In the hinge of a robot's head, a friction clutch passes torque from the motor to the moving fork. The driven member between its two friction washers is to be designed.

What it meets:
- Friction washers on both faces, 16.3 mm inside and 40 outside, pressed with 430 N.
- A sleeve of 16 mm through the middle, which turns freely when the clutch slips.
- The fork's round boss, with a bore of 45 mm and an outside of 53.4. Two opposite slots in its end face are 10.00 mm wide and 4 deep. The inner washer's outer face lies 1 mm above their floor.

What it must do:
- Pass 4.5 N m both ways.
- Let the tallest tablet's top edge, 454 mm from the axis, rock by no more than 1 mm.
- Stay flat and free of rust, running dry.

Make 800 a year.

Play matters more than strength here. Any gap between disc and slot is multiplied at the tablet by 454 / 24, about nineteen times.

The disc is laser-cut from 2 mm stainless sheet, which is flat as bought and needs no coating that would wear into the washers. Two opposite lugs reach out to 26 mm radius, just inside the boss's outside. They are cut 10.3 mm wide, then their flanks are ground to 9.96 in a stack. That leaves 0.04 mm in the slots, or 0.8 mm at the tablet's edge. A cut edge alone would not hold this.

At 4.5 N m each lug pushes with 4,500 / (2 × 24) = 94 N. On about 7 mm² of flank that is 13 MPa, so the slots will not wear quickly.

The round part matches the washers at 40 mm. The lugs drive the disc and centre it across their length. Along it, the 16.4 mm bore keeps the disc within 0.2 mm of the sleeve's centre. At 2 mm thick it sits wholly within the slots' depth.

The part in CadQuery (millimetres):

```python
"""Clutch disc. The flanks of its lugs are ground to the fork's slots."""

import cadquery as cq

CLUTCH_D = 40
CLUTCH_SLEEVE_D = 16
PLATE_T = 2
LUG_W = 10
LUG_PLAY = 0.04
LUG_ROOT = 21
LUG_R = 26


def clutch_disc_blank():
    lugs = cq.Workplane("XY").rect(2 * LUG_R, LUG_W + 0.3).extrude(PLATE_T).edges("|Z").fillet(1)
    bore = cq.Workplane("XY").circle(CLUTCH_SLEEVE_D / 2 + 0.2).extrude(PLATE_T)
    return cq.Workplane("XY").circle(CLUTCH_D / 2).extrude(PLATE_T).union(lugs).cut(bore)


flanks = (
    cq.Workplane("XY")
    .rarray(2 * LUG_ROOT + LUG_W, 2 * LUG_W - LUG_PLAY, 2, 2)
    .rect(LUG_W, LUG_W)
    .extrude(PLATE_T)
)

result = clutch_disc_blank().cut(flanks)
```
